- Bearing carrier of an exoskeleton's ankle: joins a steel foot bracket to the hinge pin.
- Datum: the hub's inner end, towards the other foot.
- Bracket: 5 mm plate with a 17 mm hole; its faces lie at 3 and 8.
- Takes two bought flanged bushes, 10 × 12 × 7 with 1 mm flanges of 18 mm, one from each end; rated 140 MPa swinging.
- Sits in a clevis slot 16.2 mm wide and 30 mm across.
- Load at each step: 1,000 N from the sole, 42 mm inboard of the bushes' middle.
- The bracket is hardened before assembly, so nothing can be welded to it.
- Wet shoes, dust.
- A pair per device: 200 a year.

1,000 N at 42 mm tips the foot with 42 N·m, and 5 mm of plate gives bushes nothing to resist it with. The hub's job is to spread them. At 14 mm long, with a flange on each end, the stack is 16 mm and leaves 0.1 a side in the slot. The bushes' middles are then 9 mm apart: 4.7 kN each, plus half the weight, over 10 × 7 mm makes 74 MPa, about half their rating.

As the bracket can't be welded, I clamp it. A flange 26 mm across and 3 mm thick bears on its inner face, and an M17 × 1 thread on the outer side takes a slotted lock nut. The 17 mm body fills the bracket's hole, and its wall over the 12 mm bore is 2.5 mm.

It is turned from 303 bar. The bore is reamed right through in one pass, so both bushes press into one line, with a small lead-in at each end.

The model, in build123d:

```python
"""Ankle hub. Clamped in the foot bracket by its nut; it sets the bushes far enough apart for the foot's side moment. Origin on its inner end."""

from build123d import *

FOOT_X = 137.5
BRACKET_T = 5
HUB_X = (132, 146)
HUB_THREAD = 17
ANKLE_BUSH = (12, 7, 18)


def outline(*corners):
    """A polygon; a corner's third number is its radius."""
    points = [c[:2] for c in corners]
    clockwise = sum(a[0] * b[1] - b[0] * a[1] for a, b in zip(points, points[1:] + points[:1])) < 0
    with BuildSketch() as s:
        Polygon(*(points[::-1] if clockwise else points), align=None)
        for u, v, r in (c for c in corners if len(c) == 3):
            fillet(s.vertices().sort_by_distance((u, v, 0))[0], r)
    return s.sketch


def turned(*steps, mode=Mode.ADD):
    """Revolves (diameter, z) corners about z."""
    revolve(Plane.XZ * outline(*[(d / 2, *rest) for d, *rest in steps]).face(), Axis.Z, mode=mode)


long, flange, inside = HUB_X[1] - HUB_X[0], FOOT_X - BRACKET_T / 2 - HUB_X[0], ANKLE_BUSH[0]
with BuildPart() as p:
    turned((inside + 0.6, 0), (25, 0), (26, 0.5), (26, flange), (HUB_THREAD, flange), (HUB_THREAD, long - 0.6), (HUB_THREAD - 1.2, long), (inside + 0.6, long), (inside, long - 0.3), (inside, 0.3))

result = p.part
```
